Conical 15 ml tubes crack at the tip when they are spun on a drilled hole's edges. Design the insert that supports them; 24,000 a year.

Datum: the tube's tip, z up its axis. The tube has a tip radius of 2 and a cone with sides at 17.6° to the axis, up to its 16.9 body. The hole is drilled in a polypropylene rotor: 17.5 down to z 12, 12 down to z 5.5 and 8 down to z 0.8, each step ending in a 118° drill point. The insert must stay in for good and let no liquid beneath it. The 17.5 bore above z 23 has to stay free for the tube.

At full speed a tube presses along its axis with 435 N. The rotor is autoclaved at 121 °C and wiped with ethanol.

The insert has to join a polypropylene hole permanently and tightly, so it is polypropylene too and is spin-welded in. At 24,000 a year it is injection moulded, with a polished core for the tube's face.

Inside it copies the tube: a 2 mm tip radius and 17.6° sides. It reaches up to z 20, where the cone is 15.6 mm wide, so the 435 N spreads over 191 mm² of projected area, or 2.3 MPa.

Outside it follows the drilled steps. Its sloping shoulders lie on the drill points' faces and weld there, while its walls stand 0.08 to 0.16 mm clear, which also gives draft. It ends in a small flat at z −1, 0.6 mm above the hole's point; the gate sits on that flat, and its scar has room. The thinnest wall, at the top edge, is about 0.9 mm.

CAD program (build123d, mm):

```python
"""Tube seat."""

from math import cos, radians, sin, tan
from build123d import *

CUT = Mode.SUBTRACT
BORE_D = 17.5
BORE_L = 98
TUBE_TAPER = 17.6
TUBE_TIP_R = 2
POINT = tan(radians(31))  # depth over radius of a drill's point
BORE_STEPS, SEAT_Z = ((BORE_D, 12), (12, 5.5), (8, 0.8)), (-1, 20)  # each drill, and its shoulder's height over the tube's tip; a moulded seat fills the steps


def cone_height(r):
    """How far above its tip the tube's cone has the radius r."""
    taper = radians(TUBE_TAPER)
    return TUBE_TIP_R - TUBE_TIP_R / sin(taper) + r / tan(taper)


def turned(*points):
    """A solid of revolution about z from (r, z) corners."""
    with BuildPart() as body:
        with BuildSketch(Plane.XZ):
            Polygon(*points, align=None)
        revolve(axis=Axis.Z)
    return body.part


def conical(r, length):
    """The shape of a 15 ml conical tube, from its round tip."""
    start = TUBE_TIP_R * cos(radians(TUBE_TAPER))
    with BuildPart() as body:
        with BuildSketch(Plane.XZ):
            with BuildLine():
                RadiusArc((0, 0), (start, cone_height(start)), -TUBE_TIP_R)
                Polyline((start, cone_height(start)), (r, cone_height(r)), (r, length), (0, length), (0, 0))
            make_face()
        revolve(axis=Axis.Z)
    return body.part


def bore_profile(top, play=0):
    """A tube hole's corners from its top to its point; each step stands in by play at its top, and by twice that at its foot."""
    corners, z = [], top
    for (d, shoulder), (inner, _) in zip(BORE_STEPS, [*BORE_STEPS[1:], (0, 0)]):
        corners += [(d / 2 - play, z), (d / 2 - 2 * play, shoulder - 2 * play * POINT)]
        z = shoulder - (d / 2 - max(inner / 2 - play, 0)) * POINT
    return [*corners, (0, z)]


# Spin-welded to the floor of a tube hole, it carries the tube's cone up to z 20 and seals the drilled steps; a piece of its own
low, top = SEAT_Z
with BuildPart() as seat:
    add(turned((0, top), *bore_profile(top, 0.08)))
    add(conical(BORE_D / 2, BORE_L), mode=CUT)
    split(bisect_by=Plane.XY.offset(low))

result = seat.part
```
